- Ties a plate carrier to its drive belt without slip. 1,500 a year.
- Datum: the carrier's underside, z = 0; x along the belt; y = 0 at the root of the belt's teeth; mm.
- Carrier: M2.5 threads at (±15.5, 3.5), facing down.
- Belt: 2 mm pitch, 6 wide, from z = -4 to -10. Teeth 0.6 high point to +y; the band behind them is 0.63 thick.
- A steel plate, 24 x 3, closes on the belt's back. It has M2.5 threads at x = ±6, z = -2.3.
- Room: x -22 to 23, between pulleys; y up to 11.6, where the belt returns; z down to -12.5, a tray's edge. Screw heads count.
- Greatest pull: 9.4 N, when the motor drives the carrier against its end stop.
- Dry but for spills, 15 to 35 °C.

The belt must be held by its teeth, since friction alone could let the carrier creep from its counted position. The block has nineteen grooves at 2 mm pitch. The eleven that lie wholly behind the steel plate take the 9.4 N pull, which is less than 1 N a tooth. The grooves are 0.8 mm deep, and the 0.6 mm teeth do not bottom.

The other eight, out to x = ±18, clear the teeth beside these eleven. Without them, the teeth at x = ±12 would lie half on the jaw's ends and keep the plate from closing, and the ears, which reach 0.5 mm below the belt's upper edge, would foul the teeth at x = ±14 to ±18.

Above the belt the face stands 0.5 mm proud. The steel plate closes on this step and squeezes the 0.63 mm band by 0.13 mm, however hard the screws are tightened. The step also places the belt's upper edge, to within 0.2 mm: the grooves' round tops meet the teeth's corners that much lower.

The plate's screws pass above the belt, which stays uncut. Two ears, 4.5 mm thick, carry the screws to the carrier. They are 31 mm apart, and the belt pulls 7 mm below the joint: 9.4 x 7 / 31 adds only about 2 N to a screw.

The block is sawn from aluminium bar and milled. With its screw heads it reaches y = 9, clear of the returning belt.

CAD program (OpenSCAD, mm):

```openscad
// Belt block. Grooved jaw under the carrier.

$fn = 96;
eps = 0.01;

BELT_PITCH = 2;
CLAMP_L = 24;
CLAMP_T = 6.5;
CLAMP_H = 10.5;
CLAMP_STEP = 0.5;
CLAMP_LAND = 4;
CLAMP_EAR = 7;
CLAMP_EAR_T = 4.5;
CLAMP_SCREWS = [for (x = [-6, 6]) [x, -2.3]];
CLAMP_FIXING = [for (x = [-15.5, 15.5]) [x, 3.5]];

// A box from [x0, x1, y0, y1], between z0 and z1.
module slab(bounds, z0, z1) {
    translate([bounds[0], bounds[2], z0])
        cube([bounds[1] - bounds[0], bounds[3] - bounds[2], z1 - z0]);
}

module holes(d, z0, z1, at = [[0, 0]]) {
    for (p = at)
        translate([p[0], p[1], z0])
            cylinder(d = d, h = z1 - z0);
}

// An upright slot, centred, with its overall length and width.
module slot(length, width) {
    hull()
        for (side = [-1, 1])
            translate([0, side * (length - width) / 2])
                circle(d = width);
}

GROOVES = [for (k = [0:18]) BELT_PITCH * (k - 9)];  // the outer four at each end clear the teeth beside the plate
GROOVE_W = 1.5;
GROOVE_H = 0.8;

difference() {
    union() {
        slab([-CLAMP_L / 2, CLAMP_L / 2, -CLAMP_STEP, CLAMP_T], -CLAMP_H, 0);
        slab([-CLAMP_L / 2 - CLAMP_EAR, CLAMP_L / 2 + CLAMP_EAR, -CLAMP_STEP, CLAMP_T], -CLAMP_EAR_T, 0);
    }

    // Step below the land
    slab([-CLAMP_L, CLAMP_L, -1, 0], -CLAMP_H - eps, -CLAMP_LAND);

    // Belt grooves
    translate([0, GROOVE_H, 0])
        rotate([90, 0, 0])
            linear_extrude(GROOVE_H + 1)
                for (x = GROOVES)
                    translate([x, -CLAMP_LAND - CLAMP_H / 2])
                        slot(CLAMP_H, GROOVE_W);

    // Fixing holes through the ears
    holes(2.7, -CLAMP_H, eps, CLAMP_FIXING);

    // Clamp screws, front to back
    rotate([90, 0, 0])
        holes(2.7, -CLAMP_T - eps, 1, CLAMP_SCREWS);
}
```
